Turning this vertical screw raises a grinder's wheel head: about 35 kg, plus 60 N from the cut. Heights count from the lower face of the lower thrust bearing. Two 15 x 28 x 9 thrust bearings in the head's cap lie at 0 to 9 and 18.5 to 27.5, with a picked shim above them. A dial sleeve of bore 12 follows from 28 to 45.5, then a 125 mm handwheel, also bore 12, to 64.5; both are driven by one 4 x 4 x 25 key and held by an M12 nut. Below, a fixed bronze nut is threaded Tr16 x 2. Its top comes within 7.6 of the datum when the head is lowest, and its lower end is at -219 when the head is highest, where a 22 mm washer on the screw must stop against it. The head must not sink by itself. The yearly number is 300.

The load is modest: 400 N on the 13 mm relief beside the collar is 3 MPa. Stiffness, wear and bearing sizes set the shape. C45 bar is turned and threaded on a centre, and the bearing seat is ground.

A collar 24 x 5 carries the lower bearing and stays 2.6 clear of the nut at the bottom of the travel. The 15 mm seat runs up to a shoulder at 28. The sleeve is drawn hard against that shoulder, so the shim alone sets the bearings' play, however tight the M12 nut is.

Above the shoulder the 12 mm neck has a single keyway, 25 long, that reaches into both sleeve and handwheel. The thread ends at -219, where an M6 hole takes the stop washer's screw.

With a 2 mm lead the thread climbs at about 2.4 degrees, well under the friction angle, so the head stays up. Turning takes about 0.6 N·m, or 10 N at the handwheel's rim.

The part in OpenSCAD (millimetres):

```openscad
// Lift screw.

$fn = 96;
eps = 0.01;

SLIP = 0.02;
BEARING_FIT = 0.012;
PITCH = 1;  // M6
KEY_DEPTH = 2.5;  // DIN 6885: in the shaft
FEED_D = 16;
FEED_JOURNAL = 15;
FEED_COLLAR = [24, 5];
FEED_END = [12, 13];
// diameter and width
FEED_RELIEF = [13, 4];
FEED_END_RELIEF = [9.4, 3.5];
THRUST_PROUD = 4;
LIFT_SLEEVE_L = 17.5;
HANDWHEEL_HUB = 19;
FEED_KEY = 4;
FEED_KEY_L = 25;
HOUSING_Z = [214, 459];
CAP_T = 13;
CAP_BOSS_H = 11;
CAP_TOP = HOUSING_Z[1] + CAP_T + CAP_BOSS_H;
LIFT_NUT_Z = 432;
LIFT_NUT_BODY = [30, 40];
LIFT_RANGE = 152;  // the head's rise from the height that HOUSING_Z gives

LIFT_JOURNAL_L = CAP_TOP - HOUSING_Z[1] + THRUST_PROUD + LIFT_SLEEVE_L + HANDWHEEL_HUB;
LIFT_SCREW_L = HOUSING_Z[1] - LIFT_NUT_Z + LIFT_NUT_BODY[1] + LIFT_RANGE;
FEED_KEY_DROP = 5 + FEED_KEY_L / 2;
journal = LIFT_JOURNAL_L;
sleeve = LIFT_SLEEVE_L;
screw = LIFT_SCREW_L;

end = FEED_END[0] / 2;
top = journal + FEED_END[1];
collar = -FEED_COLLAR[1];
seat = (FEED_JOURNAL + BEARING_FIT) / 2;
neck = end - SLIP / 2;
shoulder = journal - HANDWHEEL_HUB - sleeve;
relief = [collar - FEED_RELIEF[1], collar];
end_relief = [journal - FEED_END_RELIEF[1], journal];

module drill(d, depth) {
    translate([0, 0, -eps])
        cylinder(d = d, h = depth + eps);
}

// Blind threads, with two pitches of core hole under them.
module tap(d, depth) {
    drill(d, depth);
    drill(d - PITCH, depth + 2 * PITCH);
}

module slot(overall, width, depth) {
    translate([0, 0, -eps])
        linear_extrude(depth + eps)
            hull()
                for (side = [-1, 1])
                    translate([side * (overall - width) / 2, 0])
                        circle(d = width);
}

// A profile of [radius, height], revolved about z.
module spindle() {
    rotate_extrude()
        polygon([
            [0, -screw],
            [FEED_D / 2 - 1.5, -screw],
            [FEED_D / 2, 1.5 - screw],
            [FEED_D / 2, relief[0]],
            [FEED_RELIEF[0] / 2, relief[0]],
            [FEED_RELIEF[0] / 2, relief[1]],
            [FEED_COLLAR[0] / 2, collar],
            [FEED_COLLAR[0] / 2, 0],
            [seat, 0],
            [seat, shoulder - 0.6],
            [seat - 0.2, shoulder],
            [neck, shoulder],
            [neck, end_relief[0]],
            [FEED_END_RELIEF[0] / 2, end_relief[0]],
            [FEED_END_RELIEF[0] / 2, end_relief[1]],
            [end, journal],
            [end, top - 1.2],
            [end - 1.2, top],
            [0, top]
        ]);
}

difference() {
    spindle();
    translate([end, 0, journal - FEED_KEY_DROP])
        rotate([0, -90, 0])
            slot(FEED_KEY_L, FEED_KEY, KEY_DEPTH);
    translate([0, 0, -screw])
        tap(6, 12);
}
```
